Behind this window sit a guide robot's face display and two cameras. Visitors should see a glossy dark face, with the display shining through.

- Datum: the head's nod axis, x; front -y, z up.
- The window continues the head's surface, which is round about that axis with a radius of 105 mm at the middle and narrows towards x ±93.
- The head shell will be cut to suit, with a 5 mm ledge behind the window's edge.
- Display: 121 x 76, centred on the axis, front at y -62.
- Camera: lens at z 51, looking ahead.
- Depth camera: infrared, lenses at y -67, z -56, looking 35 degrees down with a view 45 degrees high.
- Wiped often, touched by hands. Yearly need: 120.

Smoked acrylic hides the parts while dark, lets the display through and is clear to infrared, which the depth camera needs. It also keeps its gloss under wiping better than softer clear plastics.

The surface curves both ways, so the sheet is vacuum formed over a simple form and then routed. It ends about 2 mm thick. The edge is cut straight fore and aft, so one routing pass does it.

The outline is a full oval, 142 wide and 162 high, set 7 mm below the axis. The lower edge decides this: the depth camera's lowest ray leaves the head near z -72, and the window reaches z -88, of which the ledge takes 5. At the top it reaches z 74, clear of the camera, and the display's corners lie inside. It has no holes; it is bonded to the ledge.

The model, in FreeCAD:

```python
"""Visor."""

import math
import FreeCAD as App
import Part
from FreeCAD import Vector

HEAD_A, HEAD_B, HEAD_N = 93, 105, 2.2  # half width, radius about the tilt axis, fullness
VISOR_A, VISOR_B, VISOR_N, VISOR_DROP, VISOR_T = 71, 81, 3, 7, 2


def oval(a, b, n, count=32):
    """Points round a superellipse."""
    bulge = lambda v: math.copysign(abs(round(v, 12)) ** (2 / n), v)
    return [(a * bulge(math.cos(t)), b * bulge(math.sin(t))) for t in (2 * math.pi * k / count for k in range(count))]


def head_skin(wall=0):
    """The head's surface, round about the tilt axis, moved in by wall."""
    points = oval(HEAD_A - wall, HEAD_B - wall, HEAD_N, 24)[:13]
    curve = Part.BSplineCurve()
    curve.interpolate(
        Points=[Vector(x, y, 0) for x, y in points],
        InitialTangent=Vector(0, 1, 0),
        FinalTangent=Vector(0, -1, 0),
    )
    profile = curve.toShape()
    turn = App.Rotation(Vector(1, 1, 1), 120)  # x to y, y to z, z to x
    sections = []
    for k in range(13):
        point = profile.valueAt(profile.getParameterByLength((0.02 + 0.08 * k) * profile.Length))
        circle = Part.makeCircle(point.y)
        circle.Placement = App.Placement(Vector(point.x, 0, 0), turn)
        sections.append(Part.Wire([circle]))
    return Part.makeLoft(sections, True, False, False, 8)


def visor_outline():
    return [(x, z - VISOR_DROP) for x, z in oval(VISOR_A, VISOR_B, VISOR_N)]


def visor_prism():
    curve = Part.BSplineCurve()
    curve.interpolate(Points=[Vector(x, -20, z) for x, z in visor_outline()], PeriodicFlag=True)
    face = Part.Face(Part.Wire([curve.toShape()]))
    return face.extrude(Vector(0, -HEAD_B, 0))


def make_visor():
    return visor_prism().common(head_skin()).cut(head_skin(VISOR_T))


result = make_visor()
Part.show(result)
```
